- Job: hold 9 L of water, buffer or cold solution on a shelf, with the level visible from outside. 20,000 a year.
- Datum: the shelf surface, and the shelf's front edge.
- Bay: 180 mm wide, 210 mm deep behind the edge.
- Cap: 100 mm SP 400 thread, one start, 5 per inch, sealing on the rim. The rim may stand at most 363 mm up. A brush needs an 80 mm opening.
- Outlet boss: 24 mm pilot, 40 mm flange, axis 31 mm up, flange seated in line with the shelf edge. Its nut is 38.3 mm across and reaches 40 mm forward. The tap's barrel, 31.5 mm across, stands 73 mm forward.
- Carrying strap: two steel eyes, 17 mm wide and 14.8 mm inside, centred 68 mm before and behind the neck, turning about one axis 326 mm up. 50 N each daily, 150 N in a snatch.
- Marks for 3 to 8 litres and quarts.
- 4 to 60 °C, 70% ethanol, dilute bleach.

The 146 x 216 mm body steps back 30 mm at its lower front, so that it fits the shelf and its upper part shelters most of the outlet's nut. That leaves 186 mm behind the edge and a flat face for the boss.

Natural HDPE is translucent and takes ethanol and bleach. Extrusion blow moulding makes the closed shell in one shot, with a 2.2 mm wall and 14 mm upright corners. Panels sunk 1.5 mm stiffen the broad sides. The base arches 2.4 mm between two feet, leaving the floor room to sag.

The blow pin forms an 89.2 mm neck bore with 5.4 mm of wall to the thread's crest. The strap hangs on two loops, 10 x 4.3 mm in section. They lie in the parting plane, so the mould pinches them solid. Each leaves 22.5 mm for the 17 mm eye. Their R3 roots are the weak spot in a snatch and need a test.

The scale rises 34.1 mm per litre. The port is drilled afterwards.

The part in CadQuery (millimetres):

```python
"""Container, standing on the shelf at z = 0 with its front toward -y.

The origin is on the neck's axis; the shelf's front edge lies at y = STEP_Y.
"""

from math import pi, radians, sqrt, tan
import cadquery as cq

WIDTH, DEPTH, SHOULDER_Z, SHOULDER_CROWN_R = 146, 216, 315, 900
WALL = 2.2
CORNER_R, SHOULDER_R, HEEL_R = 14, 13, 8
STEP_Y, STEP_Z, STEP_RISE = -78, 63, 15
ARCH, FOOT_L = 2.4, 25  # the pushed-up base runs out to both sides
COLLAR_D, COLLAR_Z = 114, 335.5
NECK_D = 100
NECK_TOP = 352
LIP_D, NECK_BORE, RIM_Z = 94, 89.2, 355.5  # the blow pin presses the unstretched parison into a thick neck
LOOP_W, LOOP_T, LOOP_R, LOOP_Y, PIVOT_Z = 10, 4.3, 7, 84.5, 326  # flat, so that the mould pinches the loops solid
LOOP_ROOT_R, CREASE = 3, 2.5  # the pinch leaves a dimple inside the wall
RELIEF, MEDAL_D, MEDAL_Z = 1.5, 54, 78
FLASK = [(24, 22), (65, 55), (13, 190)]
FUNNEL = [(37, 203), (46, 247)]
FLANK = [(70, 92), (88, 92), (88, 284), (70, 284), (45, 198), (25, 188)]
PANEL_W, PANEL_H, PANEL_Z, PANEL_RISE = 75, 192, 191, 0.6
LITRE_Z, LITRE_RISE, QUART = 12, 34.1, 0.946  # n litres stand at LITRE_Z + n x LITRE_RISE
BOSS_Z = 31
BOSS_FOOT_D = 40
PORT_D = 24


def both_sides(half):
    return half + [(-u, v) for u, v in reversed(half)]


def panel_outline(points, slope):
    face = cq.Face.makeFromWires(cq.Wire.makePolygon([cq.Vector(u, v, 0) for u, v in points], close=True))
    low = [vertex for vertex in face.Vertices() if vertex.Y < MEDAL_Z]
    if low:
        face = face.fillet2D(25, low)
    face = face.fillet2D(6, [vertex for vertex in face.Vertices() if vertex.Y > MEDAL_Z])
    outline = face.outerWire()
    return outline.offset2D(slope)[0] if slope else outline


def hull(inset=0, top=RIM_Z):
    """The container's outside, or with inset = WALL the room in it."""
    side, half, slope = WIDTH / 2 - inset, DEPTH / 2, inset * tan(radians(22.5))

    # Body with a stepped front and a crowned shoulder
    profile = (
        cq.Workplane("YZ", origin=(-side, 0, 0))
        .polyline([(STEP_Y, 0), (half, 0), (half, RIM_Z), (-half, RIM_Z), (-half, STEP_Z + STEP_RISE), (STEP_Y, STEP_Z)])
        .close()
    )
    if inset:
        profile = profile.offset2D(-inset, "intersection")
    crown = (
        cq.Workplane("XY")
        .sphere(SHOULDER_CROWN_R - inset)
        .rotate((0, 0, 0), (0, 1, 0), 90)
        .translate((0, 0, SHOULDER_Z - SHOULDER_CROWN_R))
    )
    body = (
        profile.extrude(2 * side)
        .edges(cq.selectors.NearestToPointSelector((0, -half, STEP_Z + STEP_RISE)))
        .fillet(CORNER_R + 1 - inset)
        .edges(cq.selectors.NearestToPointSelector((0, STEP_Y, STEP_Z)))
        .fillet(5 + inset)
        .faces("|X")
        .edges("not |Y")
        .fillet(CORNER_R - inset)
        .intersect(crown)
        .faces(">Z")
        .edges()
        .fillet(SHOULDER_R - inset)
        .faces("<Z")
        .edges()
        .fillet(HEEL_R - inset)
    )

    # Arch that leaves the floor room to sag between two feet
    start, end = STEP_Y + FOOT_L, half - FOOT_L
    arch = (
        cq.Workplane("YZ", origin=(-side, 0, 0))
        .moveTo(start, inset)
        .threePointArc(((start + end) / 2, inset + ARCH), (end, inset))
        .close()
        .extrude(2 * side)
    )
    body = body.cut(arch)

    # Collar, threaded neck and lip
    neck = (
        cq.Workplane("XZ")
        .polyline([(-inset, SHOULDER_Z - 10 - inset), (COLLAR_D / 2, SHOULDER_Z - 10 - inset), (COLLAR_D / 2, COLLAR_Z - 1),
                   (NECK_D / 2 + 1.5, COLLAR_Z), (NECK_D / 2, COLLAR_Z + 1.5), (NECK_D / 2, NECK_TOP),
                   (LIP_D / 2, NECK_TOP + 2), (LIP_D / 2, top + inset), (-inset, top + inset)])
        .close()
    )
    if inset:
        neck = neck.offset2D(-inset, "arc")
    neck = (
        neck.revolve(360, (0, 0, 0), (0, 1, 0))
        .edges(cq.selectors.RadiusNthSelector(-1))
        .edges(">Z")
        .fillet(5 - inset)
    )
    if inset:
        bore = (
            cq.Workplane("XZ")
            .polyline([(NECK_BORE / 2, top + inset), (NECK_BORE / 2, COLLAR_Z + 4.5), (NECK_D / 2, COLLAR_Z - 1), (NECK_D / 2, top + inset)])
            .close()
            .revolve(360, (0, 0, 0), (0, 1, 0))
        )
        neck = neck.cut(bore)
    body = (
        body.union(neck)
        .edges("%CIRCLE")
        .filter(lambda edge: abs(edge.Length() - pi * (COLLAR_D - 2 * inset)) < 0.01)
        .edges("<Z")
        .fillet(2 + inset)
    )

    # Solid loops for the strap, with a dimple behind each root
    for way in (-1, 1):
        if inset:
            ray = cq.Vector(0, way * LOOP_Y, sqrt((SHOULDER_CROWN_R - inset) ** 2 - LOOP_Y ** 2))
            shoulder = cq.Plane(ray + cq.Vector(0, 0, SHOULDER_Z - SHOULDER_CROWN_R), cq.Vector(1, 0, 0), ray)
            collar = cq.Plane(cq.Vector(0, way * (COLLAR_D / 2 - inset), PIVOT_Z), cq.Vector(1, 0, 0), cq.Vector(0, way, 0))
            spread = 2 * (CREASE + 1.5) * tan(radians(50))
            for wall in (shoulder, collar):
                dimple = (
                    cq.Workplane(wall)
                    .workplane(offset=CREASE)
                    .slot2D(LOOP_T, 0.4, 90)
                    .workplane(offset=-CREASE - 1.5)
                    .slot2D(LOOP_T + spread, 0.4 + spread, 90)
                    .loft(ruled=True)
                )
                body = body.union(dimple)
        else:
            path = (
                cq.Workplane("YZ")
                .moveTo(way * NECK_D / 2, PIVOT_Z)
                .lineTo(way * (LOOP_Y - LOOP_R), PIVOT_Z)
                .tangentArcPoint((way * LOOP_R, -LOOP_R))
                .lineTo(way * LOOP_Y, SHOULDER_Z - 10)
                .wire()
            )
            loop = (
                cq.Workplane("XZ", origin=(0, way * NECK_D / 2, PIVOT_Z))
                .slot2D(LOOP_W, LOOP_T, 90)
                .sweep(path)
            )
            collar_root = cq.selectors.BoxSelector(
                (-LOOP_T, way * (COLLAR_D / 2 - 1), PIVOT_Z - LOOP_W),
                (LOOP_T, way * (COLLAR_D / 2 + 1), PIVOT_Z + LOOP_W),
            )
            shoulder_root = cq.selectors.BoxSelector(
                (-LOOP_T, way * (LOOP_Y - LOOP_W / 2), SHOULDER_Z - 10),
                (LOOP_T, way * (LOOP_Y + LOOP_W / 2), SHOULDER_Z - 2),
            )
            body = body.union(loop).edges(collar_root + shoulder_root).fillet(LOOP_ROOT_R)

    # Sunk panels that stiffen the broad sides, and a medallion
    panels = cq.Sketch()
    for points in (both_sides(FLASK), both_sides(FUNNEL), FLANK, [(-y, z) for y, z in reversed(FLANK)]):
        panels = panels.face(panel_outline(points, slope))
    for way in (-1, 1):
        sunk = (
            cq.Workplane("YZ", origin=(way * side, 0, 0))
            .placeSketch(panels)
            .extrude(-way * RELIEF, taper=45)
        )
        medallion = cq.Solid.makeCone(
            MEDAL_D / 2 - slope,
            MEDAL_D / 2 - slope - RELIEF,
            RELIEF,
            cq.Vector(way * (side - RELIEF), 0, MEDAL_Z),
            cq.Vector(way, 0, 0),
        )
        body = body.cut(sunk).union(cq.Workplane(obj=medallion))

    # Raised panel for the scales
    scales = (
        cq.Workplane("XZ", origin=(0, inset - half, PANEL_Z))
        .rect(PANEL_W - 2 * slope, PANEL_H - 2 * slope)
        .extrude(PANEL_RISE, taper=45)
    )
    body = body.union(scales)

    if not inset:
        # Ticks: quarts on the left, litres on the right, every fourth one long
        ticks = cq.Workplane("XZ", origin=(0, -half - PANEL_RISE, 0))
        for way, unit in ((-1, QUART), (1, 1)):
            for n in range(3, 9):
                length = 11 if n % 4 else 18
                ticks = ticks.moveTo(way * (6 + length / 2), LITRE_Z + n * unit * LITRE_RISE).rect(length, 1.4)
        body = body.cut(ticks.extrude(-0.3, taper=45))

        # Pinch-off seam above the boss
        seam = (
            cq.Workplane("XZ", origin=(0, STEP_Y, BOSS_Z + BOSS_FOOT_D / 2 + 1))
            .center(0, 5)
            .rect(1.6, 10)
            .extrude(0.3, taper=45)
        )
        body = body.union(seam)
    return body


port = cq.Workplane("XZ", origin=(0, STEP_Y, BOSS_Z)).circle(PORT_D / 2).extrude(-2 * WALL)

result = hull().cut(hull(WALL)).cut(port)
```
